Close the back of the machine's body with something that lets warm air from the motor controllers out and comes off for service.

Measure from the body's middle plane and the frame's lower edge. The frame is 40 mm square tube: along the bottom (0 to 40 high), along the top (345 to 385) and up both sides. It has M6 threads at y -400, 0 and 400, at heights 20 and 365, and at y ±608.5 at heights 170 and 330. The side skins' inner faces are at y ±628.5 and stand past the frame by 1.5 mm. The deck's underside is at 385.

Fingers must not reach the drives behind. It sees dust, light rain and knocks. 60 a year.

A flat sheet of 1.5 mm DC01 is as thick as the side skins stand proud, so the corner comes out flush. It is 1,256 mm wide, 0.5 mm clear of each skin, and 385 mm high, up to the deck. At this volume it is laser-cut and powder-coated, with no folds. Ten 6.6 mm holes meet the frame's threads.

For air I cut six slots, 160 × 8 mm and 20 mm apart, in the middle of the width. They lie between 181 and 289 mm up, clear of the frame's tubes, and open about 76 cm². A width of 8 mm keeps fingers out.

The price is that they are plain slots. Driven rain can get through them, so what lies behind must stand splashes.

The part in OpenSCAD (millimetres):

```openscad
// Rear panel. x runs across the machine from its middle plane, and y is the height above the ground: the frame's lower edge is at y = 245. The outer face lies on z = 0.

$fn = 96;

SIDES = [-1, 1];  // right, left
CLEAR_6 = 6.6;  // clearance holes
BODY_W = 1260;
BODY_Z0 = 245;
BODY_Z1 = 630;
PANEL_T = 1.5;
TUBE = 40;
FRAME_Y = BODY_W / 2 - PANEL_T;
RAIL_Y = FRAME_Y - TUBE / 2;
LOW_Z = BODY_Z0 + TUBE / 2;
HIGH_Z = BODY_Z1 - TUBE / 2;
SEAM_GAP = 1;
CORNER_SCREW_ZS = [415, 575];
END_SCREW_YS = [-400, 0, 400];
END_PANEL_SCREWS = [
    for (y = END_SCREW_YS, z = [LOW_Z, HIGH_Z]) [y, z],
    for (s = SIDES, z = CORNER_SCREW_ZS) [s * RAIL_Y, z]
];

// slots, with their middle at SOCKET_Z
LOUVRE = [160, 8];
LOUVRE_PITCH = 20;
LOUVRE_COUNT = 6;
SOCKET_Z = 480;

module round_holes(d, spots) {
    for (spot = spots)
        translate(spot) circle(d = d);
}

module patch(xs, ys) {
    translate([xs[0], ys[0]])
        square([xs[1] - xs[0], ys[1] - ys[0]]);
}

module slot(size) {
    hull()
        for (s = SIDES)
            translate([s * (size[0] - size[1]) / 2, 0]) circle(d = size[1]);
}

linear_extrude(height = PANEL_T)
    difference() {
        patch([-FRAME_Y + SEAM_GAP / 2, FRAME_Y - SEAM_GAP / 2], [BODY_Z0, BODY_Z1]);
        round_holes(CLEAR_6, END_PANEL_SCREWS);
        // air for the batteries and the controllers
        for (i = [0 : LOUVRE_COUNT - 1])
            translate([0, SOCKET_Z + (i - (LOUVRE_COUNT - 1) / 2) * LOUVRE_PITCH])
                slot(LOUVRE);
    }
```
